Inside each track of a mower, a metal side plate carries the axles. This cover closes the left plate's outer face against clippings and mud. It carries no load.

Datum (mm): x rearward, y above ground, z outward from the plate.

- Area of the plate to cover, by its corners: (-221, 50), (-190, 23), (170, 23), (250, 75), (250, 150), (170, 187), (-190, 122), (-221, 98), all well rounded. The track's inner face passes 7 outside its edge at the nearest.
- M4 threaded pillars, tops at z = 13.2: (-15, 113), (-17, 87), (-122, 33), (196, 56), (170, 168).
- Roller standoffs, 16 across: x = -94, -6, 82 at y = 42. Rollers start at z = 28.
- Idler bush, 16.5 across with a 28 collar 4 high at the plate, slides ±8 in x about (-181, 74). The idler, of radius 58, starts at z = 19.
- Drive bearing housing, 34 across, at (190, 108); its flange, 52 across, is 5 high.
- Screw heads on the plate are 4 high; a stud at (-140, 74) is 9.2 high.
- Sun, rain; 20,000 a year, plus as many mirrored.

An unloaded cover that lives in sun and mud suits ASA, injection-moulded with 2.5 mm walls. It is a shallow tray with the outline of the area to cover, so it stays clear of the track. At 16 mm high it clears the housing's flange, the stud and the screw heads inside, and leaves 3 mm to the idler.

Round each standoff a boss rises to z = 26, 2 mm short of the roller. Its 16.8 mm hole leaves 0.4 mm round the standoff, so little mud gets behind there. The drive housing passes through a 35.5 mm hole. The idler's bush needs a slot with its end centres 8 mm either side of the nominal place. It is 18 mm wide, which leaves 0.75 mm either side of the bush. A slot of 32 mm would let the bush's collar pass too, but would leave 7.7 mm either side for clippings and mud. The collar needn't pass: the bush is on the plate before the cover, and the collar stays behind the face.

Five inner bosses stand on the pillars, so the screws clamp plastic against metal and don't bend the face. The sides lean by 2° and all openings face the pull, so the mould needs no slides. The face also has a raised panel, a pad with two studs, and three grooves, about 5, 4 and 8 mm wide. Cut right through, they would let in clippings and mud, so they are only 0.8 mm deep and leave 1.7 mm of wall.

The bush's travel still leaves 8.75 mm of the idler's slot open before and behind it, so the bush's designer is asked for an EPDM rubber disc, 54 mm across and 2 mm thick, with a 15.5 mm hole that grips the bush. It is pushed on before the cover, which presses it down to its place against the inside of the face, 2.3 mm above the stud. The slot's far end is at most 8 + 8 + 9 = 25 mm from the bush's centre, so the disc's radius of 27 mm shuts the slot at every setting, and stays 2 mm clear of the cover's front wall. Without the disc, the slot's two ends let in mud.

CAD program (build123d, mm):

```python
"""Side cover. The mower's left one; z = 0 lies on the side plate."""

import math
from build123d import *

THIN = 2.5
DRAFT = 1
CLEAR = {2.9: 3.2, 3.5: 3.9, 4.2: 4.6, 4.8: 5.2, 4: 4.5, 5: 5.5, 6: 6.6}  # clearance holes
BAND = 8
TREAD = 8
DRIVE_Y, DRIVE_R = 190, 92
IDLER_Y, IDLER_R = -181, 58
ROLLER_YS = (-94, -6, 82)
ROLLER_R = 26
DRIVE_Z, IDLER_Z, ROLLER_Z = (TREAD + BAND + r for r in (DRIVE_R, IDLER_R, ROLLER_R))
PLATE_T = 4.76
FRAME = [(-221, 50, 20), (-190, 23, 30), (170, 23, 40), (250, 75, 40), (250, 150, 30), (170, 187, 40), (-190, 122, 30), (-221, 98, 20)]
COVER_SCREWS = [(-15, 113), (-17, 87), (-122, 33), (196, 56), (170, 168)]
COVER_H, ROLLER_BOSS = 16, (36, 10)
PILLAR_L = 18
COVER_PANEL = [(-44, 68, 4), (26, 106, 20), (126, 143, 20), (140, 172, 4), (-44, 138, 4)]
COVER_PAD = [(-62, 88, 4), (-34, 82, 4), (-34, 134, 4), (-62, 129, 4)]
COVER_GROOVES, GROOVE_DEPTH = [((28, 100), (124, 135), 4, 0), ((-6, 100), (8, 105), 3, 1.5), ((28, 116), (54, 132), 7, 1.5)], 0.8  # the last two grooves lie on the panel, 1.5 above the face
COVER_STUDS, BOSS_RIBS = [(-55, 117), (-56, 99)], 4
SLIDE = 8
HOUSING_D = 33


def oblong(w, h, r, x=0, y=0):
    return [(x + w / 2, y - h / 2, r), (x + w / 2, y + h / 2, r), (x - w / 2, y + h / 2, r), (x - w / 2, y - h / 2, r)]


def outline(corners, z=0, inset=0):
    """A face through corners (x, y, radius), counter-clockwise, with its sides moved in by inset."""
    points, turns = [Vector(x, y, z) for x, y, _ in corners], []
    for k, (p, (_, _, r)) in enumerate(zip(points, corners)):
        a, b = (p - points[k - 1]).normalized(), (points[(k + 1) % len(points)] - p).normalized()
        p, left = p + Vector(0, 0, 1).cross(a + b) * (inset / (1 + a.dot(b))), math.copysign(1, a.cross(b).Z)
        r, half = r and max(r - left * inset, 0.3), math.radians(a.get_angle(b)) / 2
        turns.append((p - a * r * math.tan(half), p + (b - a).normalized() * r * (1 / math.cos(half) - 1), p + b * r * math.tan(half), r))
    edges = []
    for k, (start, middle, end, r) in enumerate(turns):
        edges += [Edge.make_line(turns[k - 1][2], start)] + ([Edge.make_three_point_arc(start, middle, end)] if r else [])
    return Face(Wire(edges))


def drafted(corners, root, tip, draft=DRAFT, inset=0):
    """A prism that has the outline at root, and narrows toward tip."""
    lean = abs(tip - root) * math.tan(math.radians(draft))
    return Solid.make_loft([outline(corners, root, inset).outer_wire(), outline(corners, tip, inset + lean).outer_wire()], ruled=True)


def profile(points):
    """A half section (r, z) to revolve."""
    return Face(Wire.make_polygon([(r, 0, z) for r, z in points]))


def post(root, tip, d, draft=0.6):
    """A boss or core pin along z that is d across at its tip."""
    lean = abs(tip - root) * math.tan(math.radians(draft))
    return Solid.revolve(profile([(0, root), (d / 2 + lean, root), (d / 2, tip), (0, tip)]), 360, Axis.Z)


def rod(start, end, d):
    return post(start, end, d, 0)


def slot(a, b, w):
    """The corners of a slot with round ends from a to b."""
    way = (Vector(b) - Vector(a)).normalized() * (w / 2)
    side = Vector(-way.Y, way.X)
    return [(p.X, p.Y, w / 2 - 0.2) for p in (Vector(a) - way - side, Vector(b) + way - side, Vector(b) + way + side, Vector(a) - way + side)]


boss_d, boss_h = ROLLER_BOSS
rollers = [(y, ROLLER_Z) for y in ROLLER_YS]
with BuildPart() as p:
    add(drafted(FRAME, 0, COVER_H, 2))
    fillet(p.edges().group_by(Axis.Z)[-1], 1.5)
    add([drafted(COVER_PANEL, COVER_H - 1, COVER_H + 1.5, 25), drafted(COVER_PAD, COVER_H - 1, COVER_H + 6, 10)])
    with Locations(*rollers):
        add(post(COVER_H - 1, COVER_H + boss_h, boss_d - 4, 4))
        with PolarLocations(0, BOSS_RIBS, 180):
            add(drafted(oblong(4, 3, 0, boss_d / 2 - 1.5), COVER_H - 1, COVER_H + boss_h - 2, 2))
    with Locations(*COVER_STUDS):
        add(post(COVER_H + 5, COVER_H + 7.5, 4, 20))
    add([drafted(FRAME, 0, COVER_H - THIN, 2, THIN), drafted(COVER_PANEL, COVER_H - 3, COVER_H + 1.5 - THIN, 25, 1), drafted(COVER_PAD, COVER_H - 3, COVER_H + 6 - THIN, 10, THIN)], mode=Mode.SUBTRACT)
    with Locations(*rollers):
        add([post(COVER_H - 3, COVER_H + boss_h - THIN, boss_d - 9, 4), post(COVER_H + boss_h, COVER_H, 16.6)], mode=Mode.SUBTRACT)
    with Locations(*COVER_SCREWS):
        add(post(COVER_H - 0.5, PILLAR_L - PLATE_T, 9.5))
        add([rod(0, COVER_H + 2, CLEAR[4]), post(COVER_H + 3, COVER_H, 9)], mode=Mode.SUBTRACT)
    add([drafted(slot(a, b, w + 1), COVER_H + 3, COVER_H + rise - GROOVE_DEPTH, 2) for a, b, w, rise in COVER_GROOVES], mode=Mode.SUBTRACT)
    add(drafted(slot((IDLER_Y - SLIDE, IDLER_Z), (IDLER_Y + SLIDE, IDLER_Z), 18), COVER_H, COVER_H - 4), mode=Mode.SUBTRACT)  # a rubber disc on the idler's bush shuts it from inside
    with Locations((DRIVE_Y, DRIVE_Z)):
        add(post(COVER_H, COVER_H - 4, HOUSING_D + 2.5), mode=Mode.SUBTRACT)

result = p.part
```
